The legs of a light music stand end in bare steel and need something that grips the floor and doesn't scratch it.

Each leg ends in two strips lying face to face, together 15 mm wide and 5 mm thick, cut square. They lie together over the last 32 mm. The leg usually stands 28.5° from upright, leaning outward in the plane of its 15 mm width, and opens to 45° for hard playing. A foot carries up to 62 N. It has to stay on when the stand is dragged or packed, with no tools to fit it.

When folded, there is room for 21 mm outward from the leg's centreline. Three per stand, 30,000 a year.

Rubber gives grip and holds itself on, so this is one EPDM moulding pushed over the strips.

The pocket is 24 mm deep, within the 32 mm where the strips lie together. At 14.4 × 4.4 mm it is 0.6 mm tighter than the steel each way, and that stretch holds the foot on. The walls are 3.3 mm thick on the flat sides and 2.3 mm at the neck's edges.

The sole is cut 28.5° off square to the leg, so it lies flat at the usual spread. It is 25 mm long and the foot 11 mm thick, before the 1.5 mm rounding. At least 6 mm of rubber lies between steel and floor. At 45° the foot stands on the sole's inner edge, which is the price of a one-piece foot without a joint.

The toe stands out 14.5 mm from the centreline, inside the 21 mm allowed.

CAD program (CadQuery, mm):

```python
"""Foot. The origin is the pivot at the leg's top, 272 mm up the leg from the strips' ends and 249 mm above the floor.
+x runs down the leg and +y outward. The sole lies flat on the floor at the leg's usual angle."""

from math import cos, radians, sin
import cadquery as cq

LEG_ANGLE = 28.5
COLLAR_Z = 249
STRIP_W = 15
STRIP_T = 2.5
STRIP_END = 272
FOOT_TOP, FOOT_TOE = 248, 281  # from the top pivot
FOOT_NECK_W, FOOT_W, FOOT_SOLE_W, FOOT_T, FOOT_EDGE_R = 19, 29, 25, 11, 1.5
FOOT_GRIP = 0.3  # the pocket is this much tighter on each side


def sind(angle):
    return sin(radians(angle))


def cosd(angle):
    return cos(radians(angle))


floor = COLLAR_Z / cosd(LEG_ANGLE)
heel, toe = [(floor + side * FOOT_SOLE_W / 2 * sind(LEG_ANGLE), side * FOOT_SOLE_W / 2 * cosd(LEG_ANGLE)) for side in (-1, 1)]
foot = (
    cq.Workplane("XY")
    .polyline([(FOOT_TOP, -FOOT_NECK_W / 2), heel, toe, (FOOT_TOE, FOOT_W / 2), (FOOT_TOP, FOOT_NECK_W / 2)])
    .close()
    .extrude(FOOT_T / 2, both=True)
    .edges()
    .fillet(FOOT_EDGE_R)
)
pocket = (
    cq.Workplane("YZ", origin=(FOOT_TOP, 0, 0))
    .rect(STRIP_W - 2 * FOOT_GRIP, 2 * (STRIP_T - FOOT_GRIP))
    .extrude(STRIP_END - FOOT_TOP)
)

result = foot.cut(pocket)
```
